This piece spreads a clamping screw's push over car glass or a fence board, and must settle flat on faces 10° out of square.

Take the centre of the screw's ball nose as datum. The nose has a 3.5 mm radius, is 6.5 mm across, and ends in a flat 2.87 mm towards the glass. A shoulder screw fixed to that flat keeps our piece on: its shoulder is 4 mm across and 1 mm long, its head 7 mm across and 1.8 mm high. The head must never touch the glass. A 0.5 mm rubber ring will be glued to the pressing face.

The push reaches 1100 N. When the clamp is forced open, the head pulls with 1460 N. Nothing may stand more than 15 mm from the screw's axis. The joint is greased and works outdoors. 1200 a year.

I turn this from free-cutting steel bar, 21 mm across and 5 mm thick, then blacken and oil it. The diameter leaves 4.5 mm of room around it.

A spherical seat of 3.5 mm radius in the top takes the nose. It bears from 5.4 to 6.5 mm across, about 10 mm², so 1100 N makes 107 MPa, which needs no hardening. The 5.4 mm throat gives the 4 mm shoulder room for 12° of tilt.

The screw head sits in a recess 10 mm wide and 3.1 mm deep. Pushed home, the head stays 0.5 mm inside the steel face; at full tilt it comes level with it, and the rubber ring keeps it off the glass. Backing off, the head moves 0.8 mm before it draws the disc along, so the joint stays free.

The outside, recess and hole are turned in one chucking and the seat is bored in a second.

The model, in CadQuery:

```python
"""Disc. z = 0 is the pressing face, towards the glass; the centre of the ball nose is at z = 6.2."""

import cadquery as cq

BALL_R = 3.5  # of the nose and of its greased seat in the disc
DISC_D, DISC_H = 21, 5
DISC_BREAK = 0.2
PIVOT_H = 1.2  # the ball's centre over the top face
THROAT_D = 5.4  # room for the shoulder screw's 4 mm shoulder to tilt
RECESS_D, RECESS_DEPTH = 10, 3.1  # for the shoulder screw's head

ball = cq.Workplane("XY").sphere(BALL_R).translate((0, 0, DISC_H + PIVOT_H))

disc = (
    cq.Workplane("XY")
    .circle(DISC_D / 2)
    .extrude(DISC_H)
    .edges("%CIRCLE")
    .chamfer(DISC_BREAK)
    .faces(">Z")
    .workplane()
    .hole(THROAT_D)
    .faces("<Z")
    .workplane()
    .hole(RECESS_D, RECESS_DEPTH)
    .cut(ball)
)

result = disc
```
